A school microscope is focused by coaxial coarse and fine knobs. This coarse knob also houses a gear train. Distances x run outward along the focus axis from the instrument's middle plane.

- Turn together with a 40 mm disc at x = 24.9 to 29. The brake takes up to 182 N mm, and 15 N of stage on a pinion of 3.25 mm pitch radius adds 49.
- Clear a fixed 42 mm ring that ends at x = 24.
- Enclose gears reaching 19.3 mm from the axis. Those beside the axis end at x = 41.5, those on it at x = 43.3.
- Steady the outer end of their 2.5 mm pin, which lies 10.8 mm off the axis and ends at x = 45.
- Hold a 5 mm bush on the axis, with its flange seated at x = 51.
- Give the fine knob, 35.8 mm across from x = 51.5 outward, an index for its scale.
- Stay within 25 mm of the axis, where the stage passes.
- Indoor use, 5 to 40 °C; 20,000 a year.

The knob has to be a grip, a gear case and a bearing at once, so I mould it in ABS as a cup that opens inward. The mould then pulls straight along the axis.

The rim is 44 mm across. The full 231 N mm needs 231/22 = 10.5 N there, and 36 flutes about 0.5 mm deep give the fingers hold. The bore starts at 40.25 mm and tapers by 0.6° a side. That leaves about 0.1 mm round the disc for adhesive and 0.7 mm outside the outermost gear. The side wall is 1.9 mm thick between the flutes and the end 2 mm.

A boss with a 2.55 mm hole takes the gear pin. It begins at x = 41.8, only 0.3 mm past the last gear on the pin, so it also keeps that gear in place. The bush is pressed into a 4.92 mm hole.

The index is a small dimple 19.3 mm from the axis, just outside the fine knob's rim, where it stays visible.

The part in build123d (millimetres):

```python
"""Right coarse knob. Its z is the distance x along the focus axis."""

from collections import namedtuple
from math import radians, tan
from build123d import *

Z = Vector(0, 0, 1)
CUT = Mode.SUBTRACT
Drill = namedtuple("Drill", "at way d depth kind sink", defaults=("", 0))  # kind: "tap" or "ream"
Gear = namedtuple("Gear", "module teeth shift", defaults=(0,))
Turned = namedtuple("Turned", "start outer inner threads knurls", defaults=((), (), ()))  # threads and hidden knurls are cut, but drawn smooth
PITCH = {2: 0.4, 2.5: 0.45, 3: 0.5, 4: 0.7, 5: 0.8, 20: 0.75, 25: 0.75}
SHELL = 2
SMALL, LARGE = Gear(0.4, 13, 0.3), Gear(0.4, 41, -0.3)  # four meshes give 0.2 mm a turn
LAY = SMALL.module * (SMALL.teeth + LARGE.teeth) / 2
FINE_D = 2.5
COARSE_X = 24.5
COARSE_END = 51
COARSE_D = 44
COARSE_HUB = 22.05
FINE_HUB = 52
FINE_SEAT = FINE_HUB - 0.2  # a push on a fine knob lays its washer flat before it can yield
FINE_BUSH = Turned(COARSE_END - SHELL, [(5, COARSE_END), (10, FINE_SEAT)], [(FINE_D + 0.03, FINE_SEAT)])


def on(hole, sunk=0):
    """The place of a screw in a hole."""
    return Plane(Vector(hole.at) + hole.way * sunk, z_dir=-hole.way).location


COARSE_BORE = Drill((0, 0, COARSE_HUB), Z, 7.92, 13, "ream")


def outline(points):
    """A face within corners (u, v) or rounded corners (u, v, radius)."""
    with BuildSketch() as sketch:
        turning = sum(a[0] * b[1] - a[1] * b[0] for a, b in zip(points, points[1:] + points[:1]))
        Polygon(*[p[:2] for p in (points if turning > 0 else points[::-1])], align=None)
        for u, v, r in (p for p in points if len(p) == 3 and p[2]):
            fillet(sketch.vertices().sort_by_distance((u, v, 0))[0], r)
    return sketch.face()


def revolved(points):
    with BuildPart() as part:
        with BuildSketch(Plane.XZ):
            add(outline(points))
        revolve(axis=Axis.Z)
    return part.part


def rod(d, start, end, at=(0, 0), draft=0):
    """A cylinder along z, or a cone that narrows from start by draft."""
    return revolved([(0, start), (d / 2, start), (d / 2 - abs(end - start) * tan(radians(draft)), end), (0, end)]).moved(Pos(*at))


def drill(holes):
    cuts = []
    for h in holes:
        pitch = PITCH[h.d] if h.kind == "tap" else 0
        r, deep = (h.d - pitch) / 2, h.depth + 2 * pitch
        mouth = [(h.sink / 2, 1), (h.sink / 2, 0), (r, r - h.sink / 2)] if h.sink else [(h.d / 2, h.d / 5)]
        points = [(0, mouth[0][1]), *mouth, (h.d / 2, -h.depth), (r, -h.depth), (r, -deep), (0, -deep - 0.6 * r)]
        cuts.append(revolved(list(dict.fromkeys(points))).moved(on(h)))
    if cuts:
        add(cuts, mode=CUT)


def flute(d, count, width, start, end, draft=1):
    """Grip flutes round a knob; they widen from start."""
    with PolarLocations(d / 2 + width / 5, count, 180 / count):
        add(rod(width, start, end, draft=-draft), mode=CUT)


def coarse_knob_moulding(geared):
    with BuildPart() as part:
        add(rod(COARSE_D, COARSE_X, COARSE_END, draft=0.6))
        chamfer(part.edges().sort_by(Axis.Z)[-1], 1)
        flute(COARSE_D, 36, 1.8, COARSE_X, COARSE_END, 0.6)
        add(rod(40.25, COARSE_X, COARSE_END - SHELL, draft=0.6), mode=CUT)
        if geared:  # the lay pin's outer seat
            add(rod(5.5, 41.8, COARSE_END - 1, (LAY, 0), -1))
            add(rod(FINE_D + 0.05, 41.8, 46, (LAY, 0)), mode=CUT)
            add(rod(1.5, COARSE_END, COARSE_END - 0.3, (19.3, 0), 10), mode=CUT)  # index of the fine scale
        else:  # not this part: the left knob has a hub on the focus pinion instead
            add(rod(12, COARSE_HUB, COARSE_END - 1, draft=-0.6))
            add(rod(7.5, COARSE_HUB, COARSE_END - SHELL, draft=0.6), mode=CUT)
        add(rod(FINE_BUSH.outer[0][0] - 0.08, 46, COARSE_END), mode=CUT)
    return part.part


geared = True
blank = coarse_knob_moulding(geared)
holes = [] if geared else [COARSE_BORE]

with BuildPart() as part:
    add(blank)
    drill(holes)

result = part.part
```
